Two brake shoes grip the spindle of an indexer when their free ends are drawn together. This part draws them, turned by a hand lever. Positions run along its axis from the plane midway between the shoes, positive towards the lever.

- Near shoe: flat seat at 44 mm, round a 17 mm hole.
- Far shoe: M16 left-hand thread from -3 to -45 mm.
- Housing: bore 22.5 mm from 50 to 135 mm, to be sealed against coolant.
- Lever arm: 20 mm thick, its inner face at 142 mm, with a twelve-point socket for a 17 mm hexagon. An M8 x 16 screw and a 2 mm washer hold it on.
- Hand force up to 250 N, 106 mm from the axis; the pull on the shoes is then about 10.5 kN.
- It turns 60 degrees to grip, and must stay tight by itself.
- 150 a year.

With 10.5 kN of pull and repeated tightening, I want a tough steel: 42CrMo4 bright bar, turned and toughened.

A 22 mm stem ends in a shoulder on the near shoe. Round the 17 mm hole that leaves 153 mm² of contact, or 69 MPa. The M16 thread is 40 mm long and engages the far shoe over 33 mm. The slimmest section is the 13 mm relief behind the thread, at 79 MPa in tension. With 2 mm pitch the thread's lead is too shallow to unwind under load, and 60 degrees closes the shoes by 0.33 mm.

The stem fills the housing's bore with 0.25 mm round it and has an O-ring groove 80 mm from the shoulder. Its end is a hexagon 16.9 mm across flats and 19.5 mm long. Being shorter than the arm, it lets the end screw clamp the arm firmly against the stem.

The part in build123d (millimetres):

```python
"""Brake screw. z = 0 is its shoulder."""

from build123d import *

PITCH = {6: 1, 8: 1.25, 10: 1.5, 12: 1.75, 16: 2, 20: 2.5, 24: 3, 36: 2}
CORE = {6: 5, 8: 6.8, 10: 8.5, 12: 10.2, 16: 14, 20: 17.5, 36: 34}
RELIEF, RELIEF_W = {8: 6.2, 12: 9.4, 16: 13, 36: 33}, 3  # behind turned threads
M8_THREAD = (8, 16)
GLAND_W = 4
GLAND_DEPTH = 2.65
BRAKE_M, STUD_L, STUD_THREAD = 16, 80, 40  # left-handed: the lever tightens away from the table and falls onto its stop
STEM_D, STEM_L, STEM_BORE, STEM_SEAL_Z, STEM_HEX = 22, 98, 22.5, 80, 17
ARM_T = 20
SOCKET_PLAY = 0.1
HIGH = (Align.CENTER, Align.CENTER, Align.MAX)


def turned(*section):
    """A solid of revolution from its half section, (r, z)."""
    with BuildPart() as part:
        with BuildSketch(Plane.XZ):
            Polygon(*section, align=None)
        revolve(axis=Axis.Z)
    return part.part


def stepped(start, *steps):
    """The half section of a shaft from its steps, (diameter, z of its end)."""
    section = [(0, start)]
    for d, end in steps:
        section += [(d / 2, section[-1][1]), (d / 2, end)]
    return section + [(0, section[-1][1])]


def bore(d, depth):
    Cylinder(d / 2, depth, align=HIGH, mode=Mode.SUBTRACT)


def tapped(d, depth, fine=None):
    bore(d, depth)
    bore(d - fine if fine else CORE[d], depth + 3 * PITCH[d])


def gland(d, in_bore, z):
    """The steps of a shaft up to the end of an O-ring's groove."""
    return (d, z - GLAND_W / 2), (in_bore - 2 * GLAND_DEPTH, z + GLAND_W / 2)


def end_edges(part, end):
    """The outer rim of a piece's lowest (0) or highest (-1) face."""
    return part.faces().sort_by(Axis.Z)[end].outer_wire().edges()


def hex_socket(flats, top, depth):
    with BuildPart() as socket:
        with BuildSketch(Plane.XY.offset(top)):
            RegularPolygon(flats / 2, 6, major_radius=False)
        extrude(amount=-depth)
    return socket.part


thread_end, end = STUD_THREAD - STUD_L, STEM_L + ARM_T - 0.5
with BuildPart() as part:
    add(turned(*stepped(-STUD_L, (BRAKE_M, thread_end), (RELIEF[BRAKE_M], thread_end + 2 * RELIEF_W), (BRAKE_M, 0),
                        *gland(STEM_D, STEM_BORE, STEM_SEAL_Z), (STEM_D, STEM_L))))
    chamfer(end_edges(part, 0), 1.5)
    add(hex_socket(STEM_HEX - SOCKET_PLAY, end, end - STEM_L))
    with Locations((0, 0, end)):
        tapped(*M8_THREAD)

result = part.part
```
